Each wheel of a toy tank has an open hole at its centre, where the end of the axle shows. This part covers it as a spot of colour.
- The hole is 7.4 mm across and 2.7 mm deep, with a 0.3 mm chamfer at its mouth.
- In its floor is a smaller hole of 6.2 mm. On half of the wheels an axle head of 5.8 mm lies there, turns against the wheel and comes up to 0.3 mm below that floor. It must stay free.
- The body's side line lies 1.9 mm outside the wheel's face; stay within it.
- Children's fingers must find nothing to pull on.
- It goes on last, by hand, and is never taken off.
- 200,000 a year.

It never comes off, so glue is the cheapest hold. I make the cap 7.25 mm across, which leaves 0.15 mm on the diameter for the glue.

Its rim stands on the ledge between the two holes, so no part of the cap reaches down to the turning axle head. Glue could: the rim is 1.2 mm wide and the ledge only 0.6 mm, so glue squeezed out under the rim hangs over the head, which comes up to 0.3 mm below the ledge, and can lock the wheel. Ledge and rim therefore stay dry. A thin ring of glue, too thick to run, goes round the cap's side, halfway up; as the cap is pushed in, the surplus is wiped up into the chamfer at the hole's mouth. The cap is 3.3 mm high. On the dry ledge it stands 0.6 mm out of the wheel, and about 0.75 mm should a film of glue get under it, well inside the side line. A 0.5 mm radius round the top leaves no edge for a fingernail.

It is moulded in coloured ABS, which needs no paint. The inside is hollow, with a 1.2 mm side and a 1.4 mm top, so the visible face doesn't sink. The mould parts at the rim and the gate lies underneath, so its mark disappears in the wheel.

The part in build123d (millimetres):

```python
"""Hub cap."""

from build123d import *

CAP_D = 7.4
CAP_H = 3.3
GLUE_GAP = 0.15


def turned(points, axis=Axis.Z, mode=Mode.ADD):
    """A body of revolution from (radius, place along the axis)."""
    plane = Plane.XZ if axis == Axis.Z else Plane.XY if axis == Axis.Y else Plane(origin=(0, 0, 0), x_dir=(0, 1, 0), z_dir=(0, 0, -1))
    with BuildSketch(plane) as profile:
        with BuildLine():
            Polyline(*points, close=True)
        make_face()
    revolve(profile.sketch, axis, mode=mode)


with BuildPart() as cap:
    r = (CAP_D - GLUE_GAP) / 2
    turned([(0, CAP_H), (r - 0.04, CAP_H), (r, 0), (r - 1.2, 0), (r - 1.25, CAP_H - 1.4), (0, CAP_H - 1.4)])
    fillet(cap.edges().group_by(Axis.Z)[-1], 0.5)

result = cap.part
```
